When an incubator's outer door shuts, something on it has to press a switch in the cabinet's front. That is your part. One per machine, 2,000 a year.

The datum is the switch's axis where it meets the cabinet's front face. The plunger has a 6 mm tip. It stands 17 mm out when free and must be held at 12 mm when the door is shut; it pushes back with a few newtons. The part is carried by the door's inner plate, 0.8 mm stainless steel, whose face is then 32.2 mm from the cabinet. The plate is heated, and nothing may pierce it.

An inner glass door ends 8.5 mm below the axis. The outer door's frame begins 9 mm above it. To the sides there is plenty of room. The door may hang up to 2 mm high or low. Expect warm, moist air and ethanol wipes.

The part has to fill the distance from the door's plate to the pressed plunger: 32.2 - 12 = 20.2 mm. A small bridge of 1 mm stainless sheet does that with little metal. It is laser cut and bent four times.

Two feet, 11 mm long, are spot welded to the plate, so nothing goes through it. Stainless on stainless welds well and needs no coating in the damp.

The bridge is 12 mm high, set by its neighbours: it leaves 2.5 mm above the glass and 3 mm below the frame. The 6 mm plunger stays covered with the door 3 mm high or 2.5 mm low, where the bridge would meet the glass. Both are more than the 2 mm expected.

Across, the flat face is about 22 mm wide, so sideways error doesn't matter. With a leg on each side of the plunger, the few newtons don't bend it noticeably.

The part in FreeCAD (millimetres):

```python
"""Striker.

The origin is on the face of the door's plate, in line with the switch's axis; z points to the cabinet, y up.
STRIKE_Y and PLATE_Y are measured from the cabinet's back; its front face is at 560.
"""

import FreeCAD as App
import Part
from FreeCAD import Vector

T = 1
STRIKE_Y = 572
PLATE_Y = 592.2


def folded(span, t, path):
    """Folded sheet, lying to the left of the path; the inside radius is one thickness."""
    near = [Vector(x, span[0], z) for x, z in path]
    steps = [(b - a).normalize() for a, b in zip(near, near[1:])]
    left = [Vector(-d.z, 0, d.x) for d in steps]
    far = [p + (m + n) * (t / (1 + m.dot(n))) for p, m, n in zip(near, left[:1] + left, left + left[-1:])]
    bends = [
        (p, q) if m.x * n.z - m.z * n.x > 0 else (q, p)
        for p, q, m, n in zip(near[1:], far[1:], left, left[1:])
    ]

    width = Vector(0, span[1] - span[0], 0)
    section = Part.Face(Part.makePolygon(near + far[::-1] + near[:1]))
    sheet = section.extrude(width)
    for corners, radius in zip(zip(*bends), (2 * t, t)):
        middles = [p + width * 0.5 for p in corners]
        edges = [e for e in sheet.Edges if any((e.CenterOfMass - p).Length < 1e-4 for p in middles)]
        sheet = sheet.makeFillet(radius, edges)
    return sheet


high = PLATE_Y - STRIKE_Y - T
striker = folded((-6, 6), T, [(-24, 0), (-12, 0), (-12, high), (12, high), (12, 0), (24, 0)])

result = striker
Part.show(result)
```
